- Right half of a toy drone's ball-shaped camera housing. Datum: ball centre on the split, y = 0; nose -x, z up.
- Other shell: 3.7 mm bosses, 0.6 mm past the split at (x, z) = (-5.3, -5.5) and (6.5, 4.1); 1.7 x 5 screws enter from this side.
- Camera: 8.5 mm square, 4 deep, front x -12.8, centre z 2.5. Foam behind, squeezed to 1.4 mm, pushes it on a lens plate; the plate's 14.4 x 17.8 mm flange faces forward at x -14.5.
- Wi-Fi board: 20 wide, 21 high, x 0 to 1, edge notches 1.2 x 1.5 at z 0.5; about 1 W.
- Aerial mast: 3.2 mm neck from (15.2, 11.1), 52° above level, with a 2.2 mm cross bar.
- Cosmetic dome: 21.8 mm, on y 11.5; hooks 0.9 x 3 at radius 6, 128° and 308°.
- Drone's roof: 1 mm, top z -11.8; opening 8.8 x 9.5 at x -1.2, screw from below at (5, 7).

With so much to trap, I let the split do the work: everything is laid in sideways and held when the shells close. The shell is injection moulded in ABS with 1.1 mm walls, and its ribs and bosses run along y so that they draw with the core. Only the hole for the roof's screw runs across, 4.6 mm up z, and needs a side core that pulls out downwards.

Ribs stand beside and behind the camera; the rear pair backs the foam. The snout's lip stops the lens plate. A slot with a cross web takes the board's edge and notch, so it cannot slide up or down. Half a collar closes round the mast's neck, and the tail holds its cross bar.

The screw heads sit in deep wells in the flat cheek, where the dome covers them. Two slots beside them take its hooks.

Half of a hollow foot passes through the roof's opening, with a toe that hooks under its front edge; a boss behind takes the screw. Three 1.9 mm vents and an inlet slot let the board's heat out.

CAD program (FreeCAD, mm):

```python
"""Pod shell right."""

import FreeCAD as App
import Part
from FreeCAD import Vector
from math import atan2, cos, degrees, radians, sin, sqrt, tan

WALL = 1.0
DRAFT = 1.0
DEEP_DRAFT = 0.6  # on ribs, long bosses and the foot
SHUT_DRAFT = 3.2  # where steel shuts on steel
PLAY = 0.1  # a side, between mouldings
PILOT_D, SCREW_HOLE_D, SCREW_ROOM_D, BOSS_D = 1.35, 2.0, 3.7, 3.7
COVER_TOP = 25.6
POD_Z = 37.4
POD_WALL = 1.1
BALL_R, BALL_Y, BALL_LEAN, CHEEK_Y = 15.6, 17.3, 0.5, 11.5  # an ellipsoid, cut off by the cheeks
TAIL_ANGLE, TAIL_REACH, TAIL_R, TAIL_FALL = 36, 18.8, 2.5, 12
CHEEK_R, CHEEK_FALL = 11.4, 14  # outside the dome the cheek falls away towards the tail
SOLE_Z = COVER_TOP - POD_Z
SNOUT_FRONT, SNOUT_ROOT = (-15.7, 2.5, 8.3, 10), (-3, 1.1, 10.5, 13)  # x, centre height, half width, half height
SNOUT_BLEND = 2.5
MOUTH_RIM = 1.5
SNOUT_EDGE, LENS_Z = 0.5, SNOUT_FRONT[1]
SNOUT_SEAM_X, SNOUT_SEAM_W, SNOUT_SEAM_DEEP = -14.6, 0.5, 0.2
VENT_D, VENTS = 1.9, [(13.2, -7.5), (13.2, 7.5), (16, 0)]  # radius, angle from the tail
INLET_R, INLET_ANGLE, INLET_W, INLET_Y, INLET_FLARE = (11.6, 12.5), 128, 2.8, 8.1, 28  # the air inlet ahead of each dome
SPIGOT_X, SPIGOT_L, SPIGOT_W, SPIGOT_H = -2, 7, 9.2, 2.3  # the pod's foot, which stands in the cover and passes the lead
SPIGOT_TOE = 1.5
MOUNT_X, MOUNT_Y, MOUNT_BOSS_D, MOUNT_PILOT_L = 5, 7, 3.4, 4.6  # behind it a screw draws each shell down on the cover
POD_SCREWS, POD_SCREW_SEAT, BOSS_PILOT = [(-5.3, -5.5), (6.5, 4.1)], 1.6, 0.6  # under the right dome
HOOK_R = 6
HOOK_ANGLE = 128
HOOK_W = 3
HOOK_T = 0.9
HOOK_BARB = 0.35
MAST_ANGLE, MAST_SEAT = 52, 2.6
MAST_NECK_D = 3.2
BEZEL_SET = 0.3
BEZEL_DISH = 1.6
CAMERA_W, CAMERA_L = 8.5, 4
CAMERA_X = SNOUT_FRONT[0] + BEZEL_SET + BEZEL_DISH + WALL
CAMERA_PAD_GAP = 1.4
CAMERA_RIB_Y, CAMERA_RIB_Z, CAMERA_RIB_T = 1.5, 2.5, 1.1
WIFI_W = 20
WIFI_T = 1.0
WIFI_X, WIFI_Z = 0, 0.5
WIFI_NOTCH, WIFI_RIB_L = (1.2, 1.5), 5

ORIGIN, Y_AXIS = Vector(0, 0, 0), Vector(0, 1, 0)


def slope(angle):
    return tan(radians(angle))


def polar(radius, angle):
    return radius * cos(radians(angle)), radius * sin(radians(angle))


def prism(points, direction):
    """A closed outline, extruded."""
    return Part.Face(Part.makePolygon(points + points[:1])).extrude(direction)


def half_space(origin, normal):
    """A block large enough to hold all that lies on the normal's side of a plane."""
    block = Part.makeBox(120, 120, 60, Vector(-60, -60, 0))
    block.Placement = App.Placement(origin, App.Rotation(Vector(0, 0, 1), normal))
    return block


def shrink(points, distance):
    """The corners of an outline in x and z, counterclockwise, moved in by distance."""
    moved = []
    for before, point, after in zip(points[-1:] + points[:-1], points, points[1:] + points[:1]):
        u, v = (point - before).normalize(), (after - point).normalize()
        moved.append(point + Vector(-u.z - v.z, 0, u.x + v.x) * (distance / (1 + u.dot(v))))
    return moved


def teardrop(y, inset):
    """The pod's section at y: a round that runs out into the tail."""
    big = (BALL_R - inset) * sqrt(1 - ((y + BALL_LEAN) / (BALL_Y - inset)) ** 2)
    small, reach = TAIL_R - inset, TAIL_REACH - y * slope(TAIL_FALL) * (0.3 + 0.7 * y / CHEEK_Y)
    turn = degrees(atan2(sqrt(reach**2 - (big - small) ** 2), big - small))
    tip_x, tip_z = polar(reach, TAIL_ANGLE)

    def on_round(x, z, radius, angle):
        dx, dz = polar(radius, TAIL_ANGLE + angle)
        return Vector(x + dx, y, z + dz)

    on_big = [on_round(0, 0, big, a) for a in (turn, 180, -turn)]
    on_small = [on_round(tip_x, tip_z, small, a) for a in (-turn, 0, turn)]
    return Part.Wire([
        Part.Arc(*on_big).toShape(),
        Part.LineSegment(on_big[2], on_small[0]).toShape(),
        Part.Arc(*on_small).toShape(),
        Part.LineSegment(on_small[2], on_big[0]).toShape(),
    ])


def snout_section(x, inset):
    """The snout's outline at x."""
    t = (x - SNOUT_FRONT[0]) / (SNOUT_ROOT[0] - SNOUT_FRONT[0])
    _, z, half_w, half_h = (a + (b - a) * t for a, b in zip(SNOUT_FRONT, SNOUT_ROOT))
    r = half_w - inset
    low, high = z - (half_h - half_w), z + (half_h - half_w)
    return Part.Wire([
        Part.LineSegment(Vector(x, r, low), Vector(x, r, high)).toShape(),
        Part.Arc(Vector(x, r, high), Vector(x, 0, high + r), Vector(x, -r, high)).toShape(),
        Part.LineSegment(Vector(x, -r, high), Vector(x, -r, low)).toShape(),
        Part.Arc(Vector(x, -r, low), Vector(x, 0, low - r), Vector(x, r, low)).toShape(),
    ])


def pod_body(inset=0.0):
    """The right half of the pod as a solid, or the room that lies inset inside it."""
    depth, lean = CHEEK_Y - inset, radians(DEEP_DRAFT)
    ball = [teardrop(depth * k / 6, inset) for k in range(7)]
    snout = [snout_section(x, inset) for x in (SNOUT_FRONT[0] + inset - 0.2, SNOUT_ROOT[0])]

    nose = Part.makeLoft(snout, True, True)
    nose = nose.common(half_space(ORIGIN, Y_AXIS))
    nose = nose.common(half_space(Vector(SNOUT_FRONT[0] + inset, 0, 0), Vector(cos(lean), -sin(lean), 0)))

    far = 2 * TAIL_REACH
    outline = [
        Vector(CHEEK_R - 1, depth + slope(CHEEK_FALL), 0),
        Vector(far, depth - (far - CHEEK_R) * slope(CHEEK_FALL), 0),
        Vector(far, depth + 1, 0),
        Vector(CHEEK_R - 1, depth + 1, 0),
    ]
    fall = Part.Face(Part.makePolygon(outline + outline[:1])).revolve(ORIGIN, Y_AXIS, 360)
    fall = fall.rotated(ORIGIN, Y_AXIS, 90)

    body = Part.makeLoft(ball, True, False, False, 8)
    body = body.cut(fall).fuse(nose).removeSplitter()
    if not inset:
        boxes = [(e, e.BoundBox) for e in body.Edges]
        body = body.makeFillet(SNOUT_BLEND, [e for e, b in boxes if SNOUT_FRONT[0] + 1 < b.XMin and b.XMax < SNOUT_ROOT[0] and b.YMax > 1])
        body = body.makeFillet(SNOUT_EDGE, [e for e in body.Edges if e.BoundBox.XMax < SNOUT_FRONT[0] + 0.2 and e.CenterOfMass.y > 1])
    return body.common(half_space(Vector(0, 0, SOLE_Z + inset), Vector(0, -sin(lean), cos(lean))))


def pod_mouth(reach=1.0):
    """The opening for the lens bezel."""
    outline = Part.Face(snout_section(SNOUT_FRONT[0], MOUTH_RIM))
    return outline.translated(Vector(-reach, 0, 0)).extrude(Vector(reach + 1.5, 0, 0))


MAST_PLACE = App.Placement(
    Vector(polar(TAIL_REACH, TAIL_ANGLE)[0], 0, polar(TAIL_REACH, TAIL_ANGLE)[1]),
    App.Rotation(Y_AXIS, 90 - MAST_ANGLE),
)


def spigot_block(inset):
    """Half of the pod's foot with its toe, or the way through it."""
    top, bottom, toe = SOLE_Z + WALL * (1.5 if inset else 0.5), SOLE_Z - SPIGOT_H, SOLE_Z - WALL - PLAY / 2
    front, rear = SPIGOT_X - SPIGOT_L / 2 + inset, SPIGOT_X + SPIGOT_L / 2 - inset
    hook = [(front, toe), (front - SPIGOT_TOE + 0.5, toe), (front - SPIGOT_TOE, toe - 0.3), (front - SPIGOT_TOE, bottom)]
    corners = [(rear, bottom), (rear, top), (front, top), *([(front, bottom)] if inset else hook)]
    length = SPIGOT_W / 2 - inset
    near = [Vector(x, 0, z) for x, z in corners]
    far = [p + Vector(0, length, 0) for p in shrink(near, length * slope(DEEP_DRAFT))]
    block = Part.makeLoft([Part.makePolygon(points + points[:1]) for points in (near, far)], True, True)
    return block.common(half_space(Vector(0, 0, bottom), Vector(0, -slope(SHUT_DRAFT), 1)))


def mount_pilot(below=WALL):
    """The hole for the screw that comes up through the cover."""
    lean = slope(DEEP_DRAFT)
    return Part.makeCone(
        PILOT_D / 2 + (MOUNT_PILOT_L / 2 + below) * lean,
        PILOT_D / 2 - MOUNT_PILOT_L / 2 * lean,
        MOUNT_PILOT_L + below,
        Vector(MOUNT_X, MOUNT_Y, SOLE_Z - below),
    )


def snout_seam():
    """The fine groove round the snout, behind its rim."""
    sections = [snout_section(SNOUT_SEAM_X + k * SNOUT_SEAM_W, inset) for k, inset in ((-1, -SNOUT_SEAM_DEEP), (0, SNOUT_SEAM_DEEP), (1, -SNOUT_SEAM_DEEP))]
    kept = Part.makeLoft(sections, True, True)
    groove = Part.makeBox(1.5 * SNOUT_SEAM_W, 2 * BALL_R, 2 * BALL_R, Vector(SNOUT_SEAM_X - 0.75 * SNOUT_SEAM_W, -BALL_R, LENS_Z - BALL_R))
    return groove.cut(kept)


def air_inlet():
    """The slot beside the dome; its outer side stands square to the ball."""
    inner, outer = INLET_R
    x, z = polar(1, INLET_ANGLE)
    across = Vector(-z, 0, x)
    outline = [(inner, CHEEK_Y), (inner, INLET_Y), (outer, INLET_Y), (outer + 2, INLET_Y + 2 * slope(INLET_FLARE)), (outer + 2, CHEEK_Y)]
    return prism([Vector(r * x, y, r * z) - across * (INLET_W / 2) for r, y in outline], across * INLET_W)


def pod_ribs():
    """The ribs and the boss inside the shell."""
    ribs = []
    # two ribs hold the camera's side and back
    for y, start in ((CAMERA_W / 2 + 1.5 * PLAY, CAMERA_X + 0.5), (CAMERA_RIB_Y, CAMERA_X + CAMERA_L + CAMERA_PAD_GAP)):
        end = CAMERA_X + CAMERA_L + CAMERA_PAD_GAP + 1.6
        tip, root = (CAMERA_RIB_T / 2 + (at - CAMERA_RIB_Y) * slope(DEEP_DRAFT) for at in (y, CHEEK_Y))
        for z in (LENS_Z - CAMERA_RIB_Z, LENS_Z + CAMERA_RIB_Z):
            outline = [(y, z - tip), (CHEEK_Y, z - root), (CHEEK_Y, z + root), (y, z + tip)]
            ribs.append(prism([Vector(start, a, b) for a, b in outline], Vector(end - start, 0, 0)))

    # the boss of the screw from the cover stands on the sole, and runs out into the cheek
    near, far = MOUNT_BOSS_D / 2, MOUNT_BOSS_D / 2 + (CHEEK_Y - MOUNT_Y) * slope(DRAFT)
    outline = [(-near, -near), (near, -near), (far, CHEEK_Y - MOUNT_Y), (-far, CHEEK_Y - MOUNT_Y)]
    boss = prism([Vector(MOUNT_X + a, MOUNT_Y + b, SOLE_Z) for a, b in outline], Vector(0, 0, MOUNT_PILOT_L + 2 * WALL))
    corners = [e for e in boss.Edges if e.BoundBox.XLength < 0.01 and e.CenterOfMass.y < MOUNT_Y - near + 0.01]
    boss = boss.makeFillet(near - PLAY, corners)
    top = SOLE_Z + MOUNT_PILOT_L + WALL
    outline = [(0, top - MOUNT_Y * slope(DRAFT)), (CHEEK_Y, top + (CHEEK_Y - MOUNT_Y) * slope(DRAFT)), (CHEEK_Y, top + 2 * WALL), (0, top + 2 * WALL)]
    boss = boss.cut(prism([Vector(0, a, b) for a, b in outline], Vector(BALL_R, 0, 0)))
    ribs = boss.multiFuse(ribs).removeSplitter().common(pod_body(WALL / 2))

    # a slot with a cross web takes the edge of the Wi-Fi board
    low, high = WIFI_W / 2 - WIFI_NOTCH[0] + 2 * PLAY, CHEEK_Y - WALL / 2
    middle, apart = WIFI_X + WIFI_T / 2, WIFI_T + POD_WALL + 3 * PLAY
    slot = []
    for x, width, length in (
        (middle - apart / 2, POD_WALL, WIFI_RIB_L),
        (middle + apart / 2, POD_WALL, WIFI_RIB_L),
        (middle, WIFI_T + POD_WALL, WIFI_NOTCH[1] - 4 * PLAY),
    ):
        slot.append(Part.makeBox(width, high - low, length, Vector(x - width / 2, low, WIFI_Z - length / 2)))
    return ribs.multiFuse(slot).removeSplitter()


def pod_half():
    """What both shells share, as the right one has it."""
    collar = Part.makeCone(MAST_NECK_D / 2 + POD_WALL + 0.15, MAST_NECK_D / 2 + POD_WALL, MAST_SEAT)
    collar.Placement = MAST_PLACE
    collar = collar.common(half_space(ORIGIN, Y_AXIS))
    neck = Part.makeCylinder(MAST_NECK_D / 2 + PLAY / 2, 2 * MAST_SEAT)
    neck.Placement = MAST_PLACE

    half = pod_body().fuse(collar).removeSplitter()
    half = half.fuse(spigot_block(0)).removeSplitter()
    for tool in (snout_seam(), pod_body(POD_WALL), pod_mouth(), spigot_block(POD_WALL), neck):
        half = half.cut(tool)
    half = half.fuse(pod_ribs()).removeSplitter()
    half = half.cut(mount_pilot())

    hook_t, hook_w = HOOK_T + HOOK_BARB + 2 * PLAY, HOOK_W + 2 * PLAY
    hook = Part.makeBox(hook_t, POD_WALL, hook_w, Vector(HOOK_R - hook_t, CHEEK_Y - POD_WALL, -hook_w / 2))
    for angle in (HOOK_ANGLE, HOOK_ANGLE + 180):
        half = half.cut(hook.rotated(ORIGIN, Vector(0, -1, 0), angle))
    half = half.cut(air_inlet())
    for r, a in VENTS:
        x, z = polar(r, TAIL_ANGLE + a)
        half = half.cut(Part.makeCylinder(VENT_D / 2, CHEEK_Y / 2, Vector(x, CHEEK_Y / 2, z), Y_AXIS))
    return half.removeSplitter()


def pod_screw_places(y):
    """The pod's screws at y."""
    return [Vector(x, y, z) for x, z in POD_SCREWS]


def boss_core():
    """What the outer half of the mould takes out of a screw boss: the way for the screw."""
    start, d = POD_SCREW_SEAT, SCREW_ROOM_D - 0.2
    return [Part.makeCone(d / 2, d / 2 + (CHEEK_Y - start) * slope(DEEP_DRAFT), CHEEK_Y - start, place, Y_AXIS) for place in pod_screw_places(start)]


def make_pod_shell_right():
    depth, r = CHEEK_Y - WALL / 2, BOSS_D / 2 + 1.5 * PLAY + POD_WALL
    shell = pod_half()
    places = pod_screw_places(0)
    for place in places:
        shell = shell.fuse(Part.makeCone(r, r + depth * slope(DEEP_DRAFT), depth, place, Y_AXIS)).removeSplitter()
    for place in places:
        shell = shell.cut(Part.makeCone(BOSS_D / 2 + 2 * PLAY, BOSS_D / 2 + PLAY, BOSS_PILOT, place, Y_AXIS))
        shell = shell.cut(Part.makeCylinder(SCREW_HOLE_D / 2, POD_SCREW_SEAT, place, Y_AXIS))
    for core in boss_core():
        shell = shell.cut(core)
    return shell.removeSplitter()


result = make_pod_shell_right()
Part.show(result)
```
